This plate closes the underside of a small quadcopter and clamps four 3 mm thick arms against a plate above; 2,000 are needed a year. From a datum on the centre line at the front motors (x sideways, y aft), M2 screws pass at (±17.2, -18), (±10, 6.8), (±19.9, 8.5), (±10, 42.8) and (±19.6, 50.6), side panels stand on it with tabs 1.6 x 5.7 mm centred at (±15.9, -6.4), and screw heads of 3.8 mm just above it at (±10, 15) and (±10, 35) must be reached from below. A radio 11 x 13 mm is taped on top at y 25 with its aerial lead coming up from below ahead of it, a tilting camera 14.7 mm wide dips through the plate's level ahead of y -3.8, a locator fills x ±9 from y 50 to 58, and full thrust presses each arm's inner end down with 27 N.

The plate mostly clamps, and 27 N at a screw is little, so low mass and cheap cutting decide. I use 1.6 mm glass-epoxy laminate, routed in one flat profile with no finishing.

The front edge stops at y -1 between two horns, which carry the foremost screws and leave the camera room to dip. The rear edge is notched to y 47.5 on the centre line, ahead of the locator.

The ten screw holes are 2.2 mm, so this plate doesn't fight whatever locates the arms. Four 4.2 mm holes let a key, and the 3.8 mm heads themselves, through. The tab slots have 0.2 mm of play, and a relief of 0.55 mm radius at each corner, because a round cutter can't leave a square one.

Two windows 9 mm wide save mass. The front one passes the aerial lead, and the 16 mm of solid plate between them carries the radio.

CAD program (CadQuery, mm):

```python
"""Bottom plate."""

from math import tan
import cadquery as cq

PLATE_T = 1.6
FRONT_BOLT, REAR_BOLT = (19.9, 8.5), (19.6, 50.6)
NOSE_POST = (17.2, -18)
FRONT_POST = (10, 6.8)
MID_POST = (10, 42.8)
STACK_Y, STACK_PITCH = 25, 20  # 20 x 20 flight stack
M2_CLEAR = 2.2
SIDE_X, TAB_Y, TAB_L = 15.1, -6.4, 5.7
TAB_PLAY, RELIEF_R, RELIEF_INSET = 0.2, 0.55, (0.2, 0.5)
BOTTOM_EDGE = [(9, -1, 2.5), (10.5, -14, 10), (14, -22.3, 3.5), (20.8, -21, 3.5), (18.4, -9.2, 10), (17.8, 4.2, 1.5), (24, 4.2, 4), (24, 13, 4.1), (13, 15.2, 4),
               (13, 36, 6), (26, 50.6, 3.9), (19.5, 56.4, 3.9), (13, 52, 3), (6, 47.5, 4)]
BOTTOM_WINDOWS = [(11.5, 9, 11), (38, 9, 10)]  # y, width, length
KEY_HOLE_D = 4.2  # under the stack screws


def pair(x, y):
    """A place and its mirror image across the centre line."""
    return [(x, y), (-x, y)]


def square(pitch, y=0):
    return [(sx * pitch / 2, y + sy * pitch / 2) for sx in (1, -1) for sy in (1, -1)]


def flipped(corners):
    return [(-x, y, r) for x, y, r in reversed(corners)]


def symmetric(half):
    return half + [c for c in flipped(half) if c[0]]


def rounded(corners):
    """A polygon with a radius at each corner; a radius shrinks where its sides are too short for it."""
    points = [cq.Vector(x, y) for x, y, _ in corners]
    ways = [((points[k - 1] - p).normalized(), (points[(k + 1) % len(points)] - p).normalized()) for k, p in enumerate(points)]
    halves = [a.getAngle(b) / 2 for a, b in ways]
    wanted = [c[2] / tan(h) for c, h in zip(corners, halves)]
    share = [min(1, 0.98 * (p - points[k - 1]).Length / max(wanted[k] + wanted[k - 1], 1e-9)) for k, p in enumerate(points)]
    legs = [w * min(share[k], share[(k + 1) % len(points)]) for k, w in enumerate(wanted)]
    start = points[-1] + ways[-1][1] * legs[-1]
    outline = cq.Workplane("XY").moveTo(start.x, start.y)
    for p, (back, on), leg in zip(points, ways, legs):
        a, b = p + back * leg, p + on * leg
        outline = outline.lineTo(a.x, a.y).tangentArcPoint((b.x, b.y), relative=False)
    return outline.close()


def tab_slots():
    """Close round the side plates' tabs, with a relief at each corner."""
    slot = (PLATE_T + TAB_PLAY, TAB_L + TAB_PLAY)
    places = pair(SIDE_X + PLATE_T / 2, TAB_Y)
    dx, dy = (side / 2 - inset for side, inset in zip(slot, RELIEF_INSET))
    reliefs = [(x + sx * dx, y + sy * dy) for x, y in places for sx in (1, -1) for sy in (1, -1)]
    return (
        cq.Workplane("XY")
        .pushPoints(places)
        .rect(*slot)
        .extrude(PLATE_T)
        .pushPoints(reliefs)
        .circle(RELIEF_R)
        .extrude(PLATE_T)
    )


plate = rounded(symmetric(BOTTOM_EDGE)).extrude(PLATE_T)
for y, width, length in BOTTOM_WINDOWS:
    window = cq.Workplane("XY").center(0, y).rect(width, length).extrude(PLATE_T).edges("|Z").fillet(1.5)
    plate = plate.cut(window)

result = (
    plate.cut(tab_slots())
    .pushPoints([p for at in (NOSE_POST, FRONT_POST, MID_POST, FRONT_BOLT, REAR_BOLT) for p in pair(*at)])
    .circle(M2_CLEAR / 2)
    .cutBlind(PLATE_T)
    .pushPoints(square(STACK_PITCH, STACK_Y))
    .circle(KEY_HOLE_D / 2)
    .cutBlind(PLATE_T)
)
```
